In a chain hoist, the chain wheel and its shaft are put in through a round opening, which this part then closes. It also holds the shaft's end bearing.

Distances from the wheel's middle plane, in mm:
- Opening: 80 bore in an aluminium body, its face at 29.5, with three M4 threads on an 89 circle.
- Bearing: 35 outside, 10 wide, from 14 to 24; it needs 0.3 end play. Radial load up to 860 N.
- The shaft has a 22 shoulder from 24 to 28 and drives a limit switch.
- The switch sits at 34.5 on a 74 flange, with three M4 screws on a 65 circle, midway between the others.
- A motor flange comes within 51 of the axis.

Indoor use, 60 a year.

The bearing has to run true to the body's bore, so this is a turned part: a 79.96 mm pilot for the 80 mm opening, with the 35 mm bearing seat cut in the same chucking. Aluminium 6061-T6 matches the body and expands with it.

The pilot reaches in to 14 mm, flush with the bearing's inner side. The seat is 10.3 mm deep, which gives the 0.3 mm of end play. Behind it a 29 mm hole clears the shaft's 22 mm shoulder and leaves a 3 mm ledge for the outer ring.

The flange is 5 mm thick, which puts the switch at 34.5 mm, and 98 mm across: room for the M4 holes, yet just clear of the motor. The switch's threads are 9 mm deep. They run on into the solid pilot, so the thin flange doesn't limit them.

CAD program (build123d, mm):

```python
"""Bearing cap. z = 0 is the wheel's middle plane; the cap lies on the -z side, its outer face at -34.5."""

import math
from collections import namedtuple
from build123d import *

UP = (0, 0, 1)
DOWN = (0, 0, -1)
PITCH = {3: 0.5, 4: 0.7, 5: 0.8, 6: 1, 8: 1.25, 10: 1.5, 12: 1.75, 16: 2}
CLEAR = {3: 3.4, 4: 4.5, 5: 5.5, 6: 6.6, 8: 9, 10: 11, 12: 13.5, 16: 17.5}
Holes = namedtuple("Holes", "d points way depth kind sink pitch", defaults=("plain", 0, None))


def polar(r, angle, z=0, centre=(0, 0)):
    return (centre[0] + r * math.cos(math.radians(angle)), centre[1] + r * math.sin(math.radians(angle)), z)


def circle_of(r, count, z=0, start=0, centre=(0, 0)):
    return [polar(r, start + k * 360 / count, z, centre) for k in range(count)]


def level(points, z):
    return [(p[0], p[1], z) for p in points]


def clearance(tapped, z, depth, sunk=False):
    """The through holes of the piece that is screwed onto these tapped ones."""
    return Holes(CLEAR[tapped.d], level(tapped.points, z), DOWN, depth, sink=2.24 * tapped.d * sunk)


def stepped(start, *steps, edge=0.5, inside=False):
    """A turned outline (diameter, z) from steps (diameter, up to z), with each proud edge chamfered."""
    points, z0, into = [], start, 2 * edge * (1 if inside else -1)
    proud = lambda d, k: not 0 <= k < len(steps) or (steps[k][0] - d) * into / edge > 4 * edge
    for k, (d, z1) in enumerate(steps):
        points += [(d + into, z0), (d, z0 + edge)] if proud(d, k - 1) else [(d, z0)]
        points += [(d, z1 - edge), (d + into, z1)] if proud(d, k + 1) else [(d, z1)]
        z0 = z1
    return points


BODY_HALF = 29.5
FLOAT = 0.3
CHAMBER = 80
MAIN_BEARING = (17, 35, 10)
MAIN_SEAT = MAIN_BEARING[1]
SHEAVE_HALF = 14
CAP_D, CAP_Z = 98, -BODY_HALF - 5
CAP_TAPS = Holes(4, circle_of(44.5, 3, -BODY_HALF, 60), UP, 10, "blind")
LIMIT_TAPS = Holes(4, circle_of(32.5, 3, CAP_Z), UP, 9, "blind")
BEARING_CAP = stepped(CAP_Z, (CAP_D, -BODY_HALF), (CHAMBER - 0.04, -SHEAVE_HALF))
BEARING_CAP_BORE = stepped(CAP_Z, (29, -SHEAVE_HALF - MAIN_BEARING[2] - FLOAT), (MAIN_SEAT, -SHEAVE_HALF), inside=True)


def at(point, way=UP, across=None):
    return Plane(origin=point, z_dir=way, x_dir=across).location


def pins(d, points, way, length, mode=Mode.ADD):
    with Locations(*[at(p, way) for p in points]):
        Cylinder(d / 2, length, align=(Align.CENTER, Align.CENTER, Align.MIN), mode=mode)


def bores(d, points, way, depth):
    pins(d, points, way, depth, Mode.SUBTRACT)


def outline(points, r=0, plane=Plane.XY):
    turn = sum(a[0] * b[1] - b[0] * a[1] for a, b in zip(points, [*points[1:], points[0]]))
    with BuildSketch(plane) as sketch:
        Polygon(*(points if turn > 0 else points[::-1]), align=None)
        if r:
            fillet(sketch.vertices(), r)
    return sketch.sketch


def spin(points, mode=Mode.ADD):
    """Revolves a half section (r, z) about z."""
    revolve(outline(points, plane=Plane.XZ), Axis.Z, mode=mode)


def turned(outside, bore=None):
    bore = bore or [(0, outside[0][1]), (0, outside[-1][1])]
    spin([(d / 2, z) for d, z in outside + bore[::-1]])


def core(holes):
    """Diameter and depth of the drilled hole under a thread."""
    pitch = holes.pitch or PITCH[holes.d]
    return round((holes.d - pitch) * 10 + 0.01) / 10, holes.depth + 2 * pitch * (holes.kind == "blind")


def drill(*sets):
    for holes in sets:
        bores(holes.d, holes.points, holes.way, holes.depth)
        if holes.kind == "blind":
            bores(core(holes)[0], holes.points, holes.way, core(holes)[1])
        if holes.sink:
            with Locations(*[at(p, holes.way) for p in holes.points]):
                Cone(holes.sink / 2, holes.d / 2, (holes.sink - holes.d) / 2, align=(Align.CENTER, Align.CENTER, Align.MIN), mode=Mode.SUBTRACT)


CAP_HOLES = clearance(CAP_TAPS, CAP_Z, -BODY_HALF - CAP_Z)._replace(way=UP)

with BuildPart() as cap:
    turned(BEARING_CAP, BEARING_CAP_BORE)
    drill(CAP_HOLES, LIMIT_TAPS)

result = cap.part
```
